Belt drives run along both sides of an arm's forearm and need covers that keep oil mist and steel slivers out. One part must serve both sides: two per arm, 2,000 a year.

The forearm offers a flat face with round ends: 55.5 mm radius about two centres 354 mm apart. The belt room inside it has 49.4 mm radius about the same centres. M3 threads, 7 mm deep, lie 52.5 mm above and below the centre line at 0, 88.5, 177, 265.5 and 354 mm from the front centre. Pulleys of up to Ø51 stand out by up to 13.5 mm from the face, at 0 and 165 mm on one side, at 0 and 300 mm on the other.

The forearm swings close past other machinery, so keep within 25 mm of the face. Mass here counts against payload. The joint is closed with liquid gasket.

Round ends and a symmetrical screw pattern let one casting fit left and right. A356 is light and casts well in sand at walls of about 4 mm. Only the rim is faced, then the ten holes are drilled and spot-faced.

A flat flange, 4 mm thick and 56.5 mm in end radius, stands 1 mm out past the forearm's edge all round. The spot faces need that width, as they reach 55.75 mm from the centre line. The lip's lower edge must be broken after facing, so that it cuts neither hands nor hoses. From the flange rises a long hump of 48.5 mm radius, 19 mm high in all. With a 4 mm roof that leaves 15 mm inside, so the pulleys clear it by 1.5 mm. The hump runs the full length, so it does not matter where the second pulley sits.

Its sides lean by 8° inside and out, which lets the pattern draw easily and keeps the wall even. The top edge is rounded 7 mm, so that hoses and sleeves slide off. Spot faces of Ø6.5 cut into the foot of the hump and leave 3 mm of flange under each screw head.

The model, in OpenSCAD:

```openscad
// Forearm cover. The origin lies on the forearm's face, midway between the two end centres, 177 mm behind the front one; x points to the rear, z away from the forearm.

$fn = 180;
eps = 0.01;

WRIST_X = -795;
CLEARANCE_3 = 3.4;

FOREARM_R = 57;
FOREARM_FROM = -441;
RIM_R = 49;
COVER_H = 19;
COVER_RIM = 4;
COVER_WALL = 4;
COVER_SPAN = FOREARM_FROM - WRIST_X;  // between the end centres
COVER_BOLTS = [for (x = [-177, -88.5, 0, 88.5, 177], y = [-52.5, 52.5]) [x, y]];

RIM_DRAFT = 3;
COVER_DRAFT = 8;
BLEND = 2;

function arc(centre, r, from, to, steps = 16) =
    [for (i = [0:steps])
        let (a = from + (to - from) * i / steps)
        centre + r * [cos(a), sin(a)]];

// Radius at height z of a side that has radius r at height start.
function side(r, start, draft, z) = r - (z - start) * tan(draft);

// The rounded edge between a drafted side and the flat top at height end.
function top_edge(r, start, end, edge, draft) =
    arc([side(r, start, draft, end - edge) - edge / cos(draft), end - edge], edge, draft, 90);

// The inside corner between a flat at height z and the drafted side above it.
function inside_corner(r, start, z, radius, draft) =
    arc([side(r, start, draft, z + radius) + radius / cos(draft), z + radius], radius, 270, 180 + draft);

// Carries a half section (radius, z) round the two end centres.
module forearm_side(points) {
    for (x = [-COVER_SPAN / 2, COVER_SPAN / 2])
        translate([x, 0, 0])
            rotate_extrude()
                polygon(points);
    rotate([90, 0, 90])
        linear_extrude(COVER_SPAN, center = true) {
            polygon(points);
            mirror([1, 0]) polygon(points);
        }
}

module cover_form() {
    rim = FOREARM_R - 0.5;
    dome = RIM_R - 0.5;
    forearm_side(concat(
        [[0, 0], [rim, 0]],
        top_edge(rim, 0, COVER_RIM, 1, RIM_DRAFT),
        inside_corner(dome, 1, COVER_RIM, BLEND, COVER_DRAFT),
        top_edge(dome, 1, COVER_H, 7, COVER_DRAFT),
        [[0, COVER_H]]
    ));
}

module cover_room() {
    r = RIM_R - COVER_WALL;
    forearm_side(concat(
        [[0, -4], [r, -4]],
        top_edge(r, -4, COVER_H - COVER_WALL, 4, COVER_DRAFT),
        [[0, COVER_H - COVER_WALL]]
    ));
}

module cover_holes() {
    for (p = COVER_BOLTS)
        translate(p) {
            translate([0, 0, -eps])
                cylinder(d = CLEARANCE_3, h = COVER_RIM + eps);
            translate([0, 0, COVER_RIM - 1])
                cylinder(d = 6.5, h = COVER_H - COVER_RIM + 1);
        }
}

difference() {
    cover_form();
    cover_room();
    cover_holes();
}
```
